When a cassette handler's cradle is tilted out without its cams, two hooks under it must catch the yoke at exactly 90°. Design the hook; we need 300 a year, two per handler.

Sizes are from the tilt axis with the cradle upright, Y forward and Z up. The hook hangs from the flat underside of the cradle's bridge at Z 95, which has 5.5 holes at Y 32 and 56. At 90° it lands on a PEEK button, 10 in diameter. The button's face is upright, in the plane of the axis, with its centre 44 above it. The horn that carries the button reaches 51 above the axis.

Upright, the hook must clear the yoke's plate, whose edge is at Y 36 up to Z -6, and the base's floor at Z -14. It must also clear a pad under the bridge, which starts at Y 65 and reaches down to Z 86, and a strap on the yoke's plate, between Z -6 and -3, whose curved edge comes to Y 68.4 at the right hook's inner face.

The loaded cradle makes 30 N m: 30 / 0.044 / 2 = 341 N on each hook.

It is used in vacuum, 1e-5 mbar, so no hole may trap gas.

The landing face must lie in the plane of the tilt axis, so that it meets the upright button flat at 90°. The hook therefore reaches down 95 from the bridge and turns a toe back under, with its upper face at Z 0.

The toe runs from Y 37.5 to the leg at Y 55. It covers the whole button, stays 1.5 from the yoke's plate and 3 above the floor, and the leg passes 4 beyond the horn's end. The heel is bevelled to pass the strap: at Z -3 it reaches Y 66, 2.4 short of the strap's edge. At the pad's underside the hook reaches Y 63.9, 1.1 short of the pad.

The profile is milled from 6061-T6 plate, 12 thick. The toe is 11 deep and the leg 15. The bevelled heel is the weakest place, 11.8 across: 341 × 13.8 / 277 = 17 MPa in bending, which is low, so aluminium is enough.

The foot spreads from Y 25 to 63 and has two M5 threads at Y 32 and 56. The load at Y 44 falls midway between them, so each screw takes half, about 170 N. A 2 mm cross hole vents each blind thread.

CAD program (OpenSCAD, mm):

```openscad
// Stop hook. Hangs under the bridge; fully tilted, its toe lies on a horn's button. x = 0 in its middle; the tilt axis is at y = 0, z = 26.

$fn = 96;
eps = 0.01;

PITCH = 0.8;  // M5
VENT_D = 2;
// inside corners, by the diameter of their cutter
CORNER_R_8 = 4.5;
CORNER_R_20 = 10.5;
TILT_Z = 26;
CRADLE_UNDER = 121;
HOOK_T = 12;
HOOK_TOE = [37.5, 15];  // y of its tip, z of its sole
HOOK_LEG_Y = [55, 70];
HOOK_FOOT_Y = [25, 63];
HOOK_ANKLE_Z = 106;
HOOK_KNEE_Z = 50;
HOOK_HEEL = 12;
HOOK_SCREW_Y = [32, 56];
HOOK_THREAD = 11;

tip = HOOK_TOE[0];
sole = HOOK_TOE[1];
throat = HOOK_LEG_Y[0];
back = HOOK_LEG_Y[1];

function unit(v) = v / norm(v);
function xy(c) = [c[0], c[1]];

// The arc of radius r that rounds corner b between its neighbours a and c.
function arc(a, b, c, r) =
    let (
        u = unit(a - b),
        v = unit(c - b),
        half = acos(u * v) / 2,
        centre = b + unit(u + v) * r / sin(half),
        start = b + u * r / tan(half) - centre,
        from = atan2(start[1], start[0]),
        sweep = sign(u[1] * v[0] - u[0] * v[1]) * (180 - 2 * half),
        steps = ceil($fn * abs(sweep) / 360)
    )
    [for (i = [0 : steps]) centre + r * [cos(from + sweep * i / steps), sin(from + sweep * i / steps)]];

// A closed outline; a third number rounds its corner.
module outline(corners) {
    n = len(corners);
    polygon([
        for (i = [0 : n - 1])
            let (b = corners[i])
            each len(b) == 3
                ? arc(xy(corners[(i + n - 1) % n]), xy(b), xy(corners[(i + 1) % n]), b[2])
                : [b]
    ]);
}

module bore(d, depth) {
    translate([0, 0, -depth])
        cylinder(d = d, h = depth + eps);
}

module tap_blind(size, depth) {
    bore(size, depth);
    bore(size - PITCH, depth + 3 * PITCH);
}

module profile() {
    outline([
        [HOOK_FOOT_Y[0], CRADLE_UNDER],
        [HOOK_FOOT_Y[0], HOOK_ANKLE_Z],
        [throat, HOOK_KNEE_Z, CORNER_R_20],
        [throat, TILT_Z, CORNER_R_8],
        [tip, TILT_Z],
        [tip, sole, 2],
        [back - HOOK_HEEL, sole],
        [back, sole + HOOK_HEEL],
        [back, HOOK_KNEE_Z],
        [HOOK_FOOT_Y[1], CRADLE_UNDER]
    ]);
}

module hook() {
    difference() {
        rotate([90, 0, 90])
            linear_extrude(height = HOOK_T, center = true)
                profile();

        for (y = HOOK_SCREW_Y) {
            translate([0, y, CRADLE_UNDER])
                tap_blind(5, HOOK_THREAD);
            translate([0, y, CRADLE_UNDER - HOOK_THREAD - VENT_D])
                rotate([0, 90, 0])
                    cylinder(d = VENT_D, h = HOOK_T + 2 * eps, center = true);
        }
    }
}

hook();
```
